Please design the rail that runs front to back along each side of a wet-process cabinet's base. All distances are from its front end.

- Posts 25 mm square stand on it, centred at 12.5 and 708.5 mm.
- Cross members 25 mm square butt against its inner side at 12.5 and 360 mm. A third, also 25 mm square, closes the rear corner on a 45° mitre, with the centre lines meeting at 708.5 mm.
- Castor plates 80 mm long sit underneath, centred at 57 and 635 mm. The castor stems stand 24.5 mm inboard of the rail's centre line, and their wheels trail by 20 mm.

The machine weighs up to 240 kg, so count on 1,200 N at one post while it is rolled over an uneven floor. All neighbours are of stainless steel. The base may get wet with deionized water. We need 120 a year.

The rail has to carry the rear post's 1,200 N out to a castor 73.5 mm further forward, and resist twisting because the castor stands inboard.

A closed square tube does both. With 25 mm sides, 2.5 mm walls and outer corners rounded to 2.5 mm its section modulus is 1,480 mm³. A wheel trailing forward lengthens the lever to 93.5 mm, so 1,200 x 93.5 gives 76 MPa. With the wheel trailing inward the twisting lever is 44.5 mm, which makes about 21 MPa of shear. An open channel would be much softer in twist.

The 25 mm side matches the posts and cross members, so their faces run flush for welding. I use 304, which welds well and tolerates a wet floor without paint.

It is sawn from stock: square at the front, 45° at the rear, 708.5 mm long on the centre line. The mitre closes the rear end of the tube. The rail needs no holes.

The model, in CadQuery:

```python
"""Bottom rail."""

import math

import cadquery as cq

FRONT_T = 25
TUBE, CORNER_MITRE, TUBE_WALL = 25, 45, 2.5
FRAME_BACK = 746
REAR_POST_Y = FRAME_BACK - TUBE / 2


def square_tube(length, start=0, end=0):
    """The ends are mitred by these angles about x."""
    section = cq.Workplane("XY").workplane(offset=-TUBE)
    bore = section.rect(TUBE - 2 * TUBE_WALL, TUBE - 2 * TUBE_WALL).extrude(length + 2 * TUBE)
    tube = (
        section.rect(TUBE, TUBE)
        .extrude(length + 2 * TUBE)
        .edges("|Z")
        .fillet(TUBE_WALL)
        .cut(bore)
    )
    start_rise = TUBE * math.tan(math.radians(start))
    end_rise = TUBE * math.tan(math.radians(end))
    side = (
        cq.Workplane("YZ")
        .polyline([
            (-TUBE, -start_rise),
            (TUBE, start_rise),
            (TUBE, length + end_rise),
            (-TUBE, length - end_rise),
        ])
        .close()
        .extrude(TUBE, both=True)
    )
    return tube.intersect(side)


result = square_tube(REAR_POST_Y - FRONT_T, end=CORNER_MITRE)
```
